Two parallel rods join a chamber's bottom flange to the lift arm below it, and guide the wafer stage's height drive between them.

- Datum: the arm's top face, z = 0. The flange's underside is at z = 191. The rods stand 120 mm apart.
- Both parts have Ø16 sockets, 4 deep. Behind the flange's socket is a blind M8 thread, 13 mm deep. The arm is 15 thick, with a 9 mm hole behind its socket for an M8 x 25 screw from below.
- A ball bushing for a 16 mm shaft runs on each rod, over 20 mm of travel.
- Loads: the lift pushes with up to 1000 N through both rods. At its end stops, collars clamped on the rods, the stage drive pushes with 670 N, 60 mm beside the plane of the rods.
- In air, greased.
- 24 a year.

Ball bushings run on points, which would dent soft steel, so each rod is hardened and ground 16 mm shaft. Only its ends are worked.

The shaft is 199 long: 191 between the faces and 4 in each socket. The sockets fix its position, and the threads only pull it home. The upper end is turned to an M8 stud 11 long, because the flange is a vacuum wall and no screw may pass through it. The lower end is tapped M8 in a hole 20 deep, which takes the 14 mm of screw that enters the rod. Chamfers of 1 mm lead the ends into sockets and bushings.

Bending decides the strength. At a stop the drive tilts the stage with 670 × 0.06 = 40 N m, or 20 N m a rod. With a section modulus of 402 mm³ that is at most 50 MPa, low for this steel. The lift's 500 N a rod adds 2.5 MPa.

CAD program (build123d, mm):

```python
"""Stage rod. z = 0 is the shaft's lower end, 4 below the arm's top face; the stud points up."""

from functools import cache
from build123d import *

RIGHT = (1, 0, 0)
UP = (0, 0, 1)
CUT = Mode.SUBTRACT


def place(point, out=UP, across=None):
    """A frame with z along out; on an upright face x runs to the right and y up."""
    out = Vector(out).normalized()
    if across is None:
        across = RIGHT if abs(out.Z) > 0.999 else Vector(UP).cross(out)
    return Location(Plane(point, across, out))


COARSE = {3: 0.5, 4: 0.7, 5: 0.8, 6: 1, 8: 1.25, 10: 1.5, 12: 1.75}
DECK_Z = 1091
BOTTOM_FLANGE_T = 20
STAGE_ROD_D = 16
LIFT_PLATE_T = 15
LIFT_ARM_Z = 865
ROD_PILOT = 4
ROD_TAP = 20
STAGE_ROD_STUD = 11
STAGE_ROD_L = DECK_Z - BOTTOM_FLANGE_T - LIFT_ARM_Z - LIFT_PLATE_T + 2 * ROD_PILOT


def rods(d, starts, way, length, mode=Mode.ADD):
    with Locations(*[place(start, way) for start in starts]):
        Cylinder(d / 2, length, align=(Align.CENTER, Align.CENTER, Align.MIN), mode=mode)


def disc(d, zs, mode=Mode.ADD, at=(0, 0)):
    rods(d, [(at[0], at[1], min(zs))], UP, abs(zs[1] - zs[0]), mode)


def stud(d, pitch, length, at):
    """A threaded end on a shoulder, with its relief and chamfer."""
    tooth, relief = round(0.75 * pitch, 1), 2 * pitch
    turned([(0, 0), (d / 2 - tooth, 0), (d / 2 - tooth, relief), (d / 2, relief), (d / 2, length - tooth), (d / 2 - tooth, length), (0, length)], at)


def turned(outline, at=Location(), mode=Mode.ADD, arc=360):
    """An outline of (r, z), revolved about the z axis of at."""
    with BuildSketch(Plane(at * Plane.XZ.location)) as half:
        Polygon(*outline, align=None)
    revolve(half.sketch.faces(), Axis(at.position, Plane(at).z_dir), arc, mode=mode)


def guide_rod(d, length):
    """Ground shaft h6; its ends stand in sockets H7."""
    turned([(0, 0), (d / 2 - 1, 0), (d / 2, 1), (d / 2, length - 1), (d / 2 - 1, length), (0, length)])


@cache
def make_stage_rod():
    with BuildPart() as piece:
        guide_rod(STAGE_ROD_D, STAGE_ROD_L)
        stud(8, COARSE[8], STAGE_ROD_STUD, Pos(0, 0, STAGE_ROD_L))
        disc(8, (0, ROD_TAP), CUT)
    return piece.part


result = make_stage_rod()
```
